At the hot end of a casting robot's ladle arm, 200 a year, this piece closes the front of a 420 stainless housing and holds the outer ring of a 20 × 37 × 9 mm bearing, which must float along its axis at up to about 350 °C. From the housing's front face, outward positive: a register of 104 H7 goes 4 mm in, a 2 mm sheet with a 105 mm hole lies on the face, the bearing sits from −1 to +8 mm, the 20 mm shaft ends at +9 mm, and a 47 mm wheel hub ends at −1.6 mm. Four M6 threads lie on a 118 mm circle, the housing's edge has a 70 mm radius, which nothing may pass because the melt is 19 mm below, and the bearing's load reaches 2 kN.

The floating ring must neither jam nor rattle when hot, so the cover is of 420 too: housing, cover and ring then grow nearly alike. The seat is 37.02 mm, just over the ring's size, and leaves 1.5 mm beyond the ring for it to slide. A further recess clears the shaft's end. The pressure is only 2,000 / (37 × 9) = 6 MPa.

A 103.96 mm spigot, 5 mm long, passes through the sheet and enters the register by 3 mm. It puts the bearing in line, and the screws only clamp.

The disc is 140 mm across, flush with the housing, and 13 mm thick outside the sheet. The M6 heads sink 6 mm into it. A ring-shaped hollow between the seat and the spigot leaves a 4 mm end wall and takes out about 0.6 kg, which the arm would otherwise carry at its far end.

All its fits are round, so it is turned from both sides. Hollow, holes and counterbores are milled, and it is passivated.

The model, in FreeCAD:

```python
"""Pivot cover. z = 0 is the sheet's outer face, 2 mm outside the housing's front face, and +z points outward."""

import math
import FreeCAD as App
import Part
from FreeCAD import Vector

FIT = 0.04  # play of a spigot, off its diameter
SHORT_LEAD = 0.5  # chamfer at the mouths of shallow seats
CLEAR = {3: 3.4, 4: 4.5, 5: 5.5, 6: 6.6, 8: 9, 10: 11, 12: 13.5, 20: 22}
HEAD = {3: 5.5, 4: 7, 5: 8.5, 6: 10, 8: 13, 10: 16, 12: 18}  # ISO 4762
RING_FLOAT = 1.5
CASING_W = 140
PIVOT_COVER_T, PIVOT_CIRCLE = 13, 118
NOSE_WALL = 4
FRONT_BEARING = (20, 37, 9)
HOT_FLOAT = 0.02  # by which the floating ring's seat is over size, so that it still slides at 350 C


def polar(r, angle):
    return r * math.cos(math.radians(angle)), r * math.sin(math.radians(angle))


def ring(d, count, start=None):
    """Points evenly spaced on a circle, straddling its x axis unless start says otherwise."""
    return [polar(d / 2, (180 / count if start is None else start) + k * 360 / count) for k in range(count)]


def spun(profile):
    """The solid that the corners (radius, height) sweep about the z axis."""
    points = [Vector(r, 0, z) for r, z in profile]
    face = Part.Face(Part.makePolygon(points + points[:1]))
    return face.revolve(Vector(0, 0, 0), Vector(0, 0, 1), 360)


def rod(d, z0, z1, x=0, y=0):
    return Part.makeCylinder(d / 2, abs(z1 - z0), Vector(x, y, min(z0, z1)))


LID_T = 2

HALF_W = CASING_W / 2
PIVOT_SCREWS = ring(PIVOT_CIRCLE, 4, start=0)
COVER_SEAT_D = 104
COVER_SPIGOT, COVER_RING, COVER_MOUTH = LID_T + 3, 6, -3  # the spigot's length, the bearing's outer face, and the mouth of its seat
COVER_FLOOR, COVER_BORE = COVER_RING + RING_FLOAT, FRONT_BEARING[1] + HOT_FLOAT
PIVOT_COVER = [(0, COVER_FLOOR + 1), (13, COVER_FLOOR + 1), (13, COVER_FLOOR), (COVER_BORE / 2, COVER_FLOOR), (COVER_BORE / 2, COVER_MOUTH + SHORT_LEAD), (COVER_BORE / 2 + SHORT_LEAD, COVER_MOUTH),
               (28, COVER_MOUTH), (28, -COVER_SPIGOT), (COVER_SEAT_D / 2 - 0.6, -COVER_SPIGOT), ((COVER_SEAT_D - FIT) / 2, 0.6 - COVER_SPIGOT), ((COVER_SEAT_D - FIT) / 2, 0), (HALF_W, 0),
               (HALF_W, PIVOT_COVER_T - 1), (HALF_W - 1, PIVOT_COVER_T), (0, PIVOT_COVER_T)]
PIVOT_SUNK, COVER_HOLLOW = 6, (23, 49, PIVOT_COVER_T - NOSE_WALL)  # the hollow's radii and floor

cover = spun(PIVOT_COVER)
cover = cover.cut([rod(CLEAR[6], 0, PIVOT_COVER_T, *p) for p in PIVOT_SCREWS])
inner, outer, floor = COVER_HOLLOW
cover = cover.cut(spun([(inner, -COVER_SPIGOT), (outer, -COVER_SPIGOT), (outer, floor), (inner, floor)]))
cover = cover.cut([rod(HEAD[6] + 1, PIVOT_COVER_T - PIVOT_SUNK, PIVOT_COVER_T, *p) for p in PIVOT_SCREWS])

result = cover.removeSplitter()
Part.show(result)
```
